- One of two soft, air-driven fingers that lift food of up to 300 g between them. Datum: centre of the socket's mouth, z up, gripping side towards -x.
- Socket: an opening of 27.2 × 35.2 mm, corner radius 6.1.
- Plug inside it: a flange closes the space at z = 5.5 mm. Below it a groove, 18.6 × 26.6 mm at its core, runs down to z = 2.5. A barb of 22.6 × 30.6 mm follows to z = -0.5, then a tapered nose to z = -3.5.
- Food stands up to 60 mm tall below the socket.
- At 0.8 bar it must press with at least 5.9 N near the tip. Under vacuum it must open by 10 mm there, and vented it must return straight.
- Supply: -0.5 to +1 bar through the plug.
- Target life: a million grips.
- Food contact, daily washing; torn pieces must be visible.
- Made 1,600 times a year, with one modest mould.

Since the finger must bend, seal and spring back by itself, it is one piece of food-grade silicone, 60 Shore A and blue so that fragments show.

Three folds on the back open under pressure, while the flatter gripping side hardly stretches, so the finger curls inward. Vacuum closes the folds and spreads it. Valley walls are about 2.7 mm at the back and at least 3.6 mm at the sides, to resist ballooning; flanks of about 2.2 mm flex. Force, about 6.7 N by estimate, and life need testing.

It reaches 66 mm below the socket, past 60 mm food, and ends in a solid wedge. At the root, an inward bead 2.8 mm high drops into the plug's groove. The root is 27.6 × 35.6 mm, larger than the opening, so it seals by squeeze.

Liquid silicone is injected at the solid tip, round a finned core. Leaving the core stretches the bead's opening by about a fifth, and the valleys, which must pass over the core's fins, by about 55%; silicone allows both. Below the socket's mouth the outside has 1° of draft from the parting line; the short root has none, and is soft enough to come free.

The model, in FreeCAD:

```python
"""Finger. One moulding of 60 Shore A food-grade silicone. Origin: the middle of the socket's mouth."""

import math
import FreeCAD as App
import Part
from FreeCAD import Vector

ROOT_X, ROOT_Y, ROOT_R = 27, 35, 6
ROOT_H = 5.5  # inside the socket
ROOT_GRIP, ROOT_LEAD = 0.3, 0.6  # there the root is this much fuller all round, and has a lead-in
WALL = 2.5  # of the neck
BEAD_W, BEAD_H, BEAD_R = 1.5, 2.8, 0.5  # the inward bead that ends the root
NECK = 3
FINGER_L = 66
TIP_SOLID, FLOOR_R = 11.5, 3.3  # the chamber ends in a rounded floor
LOFT_STEP = 0.5
DRAFT = 1  # each way from the parting line, which runs down the middle of back and gripping face
BACK_LINE = [(NECK, ROOT_X / 2), (6, 13.5), (9, 14.5), (11.5, 15.5), (14, 14), (17, 7.5), (19.5, 3.5), (21, 3.5), (23, 8), (25.5, 14.5), (28, 16),
             (30.5, 14), (33.5, 8), (36, 3.5), (37.5, 3.5), (39.5, 8), (43, 14), (46, 16), (48.5, 13.5), (51, 3.5), (53, 2.5), (60, -5), (FINGER_L, -10.5)]
GRIP_LINE = [(NECK, -ROOT_X / 2), (4, -13.5), (7, -16.5), (14.5, -17), (17.5, -15), (23, -15), (25.5, -16.5), (31.5, -16.5), (34, -14.5), (38, -14.5),
             (41.5, -16), (50, -15.5), (FINGER_L, -14)]
SIDE_LINE = [(NECK, ROOT_Y / 2), (6, 17.5), (11.5, 18), (15, 17), (20, 16), (24, 16.5), (28, 17.5), (32, 16.5), (36.5, 15.5), (41, 16), (45, 17),
             (49, 16), (53, 15), (FINGER_L, 14)]
BACK_CORNER = [(NECK, ROOT_R), (6, 6), (11.5, 7.5), (20, 5.5), (28, 7.5), (36.5, 5.5), (46, 7.5), (52, 5), (60, 3), (FINGER_L, 1.4)]
GRIP_CORNER = [(NECK, ROOT_R), (6, 6), (18, 5), (50, 5), (60, 3), (FINGER_L, 1.4)]
BORE_X, BORE_Y, BORE_R = ROOT_X - 2 * WALL, ROOT_Y - 2 * WALL, ROOT_R - WALL
FIN_END, FLOOR = 50.5, FINGER_L - TIP_SOLID
FIN_LINE = [(NECK, BORE_X / 2), (6, BORE_X / 2), (9.5, 12.4), (11, 12.9), (13, 11.5), (16.5, 3.4), (20, 0.7), (23.5, 3), (25.8, 10), (28, 12), (30.2, 10),
            (33, 3.4), (36.5, 0.8), (40, 3.4), (42.5, 9), (44.7, 11), (46.9, 9), (48.5, 2.7), (FIN_END, 0.6), (FLOOR, 0.6)]
CHANNEL_LINE = [(NECK, -BORE_X / 2), (5, -BORE_X / 2), (11, -13.8), (20, -12.5), (28, -13), (36.5, -12.3), (FLOOR, -12.5)]
HOOP_LINE = [(NECK, BORE_Y / 2), (6, BORE_Y / 2), (11.5, 15.6), (20, 12.2), (28, 14.8), (36.5, 11.9), (44, 14.4), (FIN_END, 12.8), (FLOOR, 12.8)]
FIN_CORNER = [(NECK, BORE_R), (6, BORE_R), (11.5, 5.5), (20, 7.5), (28, 6.5), (36.5, 6.8), (45, 6), (FLOOR, 4.5)]
CHANNEL_CORNER = [(NECK, BORE_R), (12, BORE_R), (20, 5.3), (28, 5), (36.5, 5.3), (45, 4.5), (FLOOR, 3.5)]


def along(line, depth):
    """The size at any depth, on a curve through the points that never overshoots them."""
    depth = min(max(depth, line[0][0]), line[-1][0])
    rates = [(v - u) / (b - a) for (a, u), (b, v) in zip(line, line[1:])]
    slopes = [rates[0], *(2 * p * q / (p + q) if p * q > 0 else 0 for p, q in zip(rates, rates[1:])), rates[-1]]
    k = min(sum(a <= depth for a, _ in line), len(rates)) - 1
    (a, u), (b, v) = line[k:k + 2]
    t = (depth - a) / (b - a)
    return (1 - t) ** 2 * ((1 + 2 * t) * u + t * (b - a) * slopes[k]) + t * t * ((3 - 2 * t) * v + (t - 1) * (b - a) * slopes[k + 1])


def outline(corners, z):
    """A closed wire at height z, from corners given as (x, y, radius)."""
    points = [Vector(x, y, z) for x, y, _ in corners]
    bends = []
    for k, (_, _, r) in enumerate(corners):
        p = points[k]
        before = (points[k - 1] - p).normalize()
        after = (points[(k + 1) % len(points)] - p).normalize()
        half_angle = before.getAngle(after) / 2
        setback = r / math.tan(half_angle)
        middle = p + (before + after).normalize() * (r / math.sin(half_angle) - r)
        bends.append((p + before * setback, middle, p + after * setback))
    edges = []
    for k, (start, middle, end) in enumerate(bends):
        if corners[k][2] > 0:
            edges.append(Part.Arc(start, middle, end).toShape())
        edges.append(Part.LineSegment(end, bends[(k + 1) % len(bends)][0]).toShape())
    return Part.Wire(edges)


def rounded_rectangle(length, width, r, z):
    x, y = length / 2, width / 2
    return outline([(-x, -y, r), (x, -y, r), (x, y, r), (-x, y, r)], z)


def edges_at(solid, z):
    return [e for e in solid.Edges if abs(e.CenterOfMass.z - z) < 0.01]


def skin_section(depth):
    front, back, half, front_r, back_r = (along(line, depth) for line in (GRIP_LINE, BACK_LINE, SIDE_LINE, GRIP_CORNER, BACK_CORNER))
    draft = half * math.tan(math.radians(DRAFT))
    return outline([(front, 0, 0), (front + draft, -half, front_r), (back - draft, -half, back_r),
                    (back, 0, 0), (back - draft, half, back_r), (front + draft, half, front_r)], -depth)


def chamber_section(depth):
    """The air chamber: a fin in each fold, and a channel behind the gripping wall, which hardly stretches."""
    front, back, half, front_r, back_r = (along(line, depth) for line in (CHANNEL_LINE, FIN_LINE, HOOP_LINE, CHANNEL_CORNER, FIN_CORNER))
    return outline([(front, -half, front_r), (back, -half, back_r), (back, half, back_r), (front, half, front_r)], -depth)


def lofted(section, end):
    """From the neck down to that depth."""
    steps = round((end - NECK) / LOFT_STEP)
    wires = [section(NECK + k * LOFT_STEP) for k in range(steps + 1)]
    return Part.makeLoft(wires, True, False, False, 8)


def finger_skin():
    bellows = lofted(skin_section, FINGER_L)
    root = Part.Face(rounded_rectangle(ROOT_X + 2 * ROOT_GRIP, ROOT_Y + 2 * ROOT_GRIP, ROOT_R + ROOT_GRIP, 0)).extrude(Vector(0, 0, ROOT_H))
    root = root.makeChamfer(ROOT_LEAD, edges_at(root, ROOT_H))
    neck = Part.Face(skin_section(NECK)).extrude(Vector(0, 0, NECK))
    return root.fuse(neck).fuse(bellows)


def finger_chamber():
    """The air chamber and its mouth."""
    fins = lofted(chamber_section, FIN_END)
    bore = Part.Face(chamber_section(NECK)).extrude(Vector(0, 0, NECK + ROOT_H - BEAD_H))
    bore = bore.makeFillet(BEAD_R, edges_at(bore, ROOT_H - BEAD_H))
    mouth = Part.Face(rounded_rectangle(BORE_X - 2 * BEAD_W, BORE_Y - 2 * BEAD_W, BORE_R - BEAD_W, ROOT_H - BEAD_H)).extrude(Vector(0, 0, BEAD_H))
    floor = Part.Face(chamber_section(FIN_END)).extrude(Vector(0, 0, FIN_END - FLOOR))
    floor = floor.makeFillet(FLOOR_R, edges_at(floor, -FLOOR))
    return bore.fuse(mouth).fuse(fins).fuse(floor)


skin, chamber = finger_skin(), finger_chamber()
result = skin.cut(chamber)
Part.show(result)
```
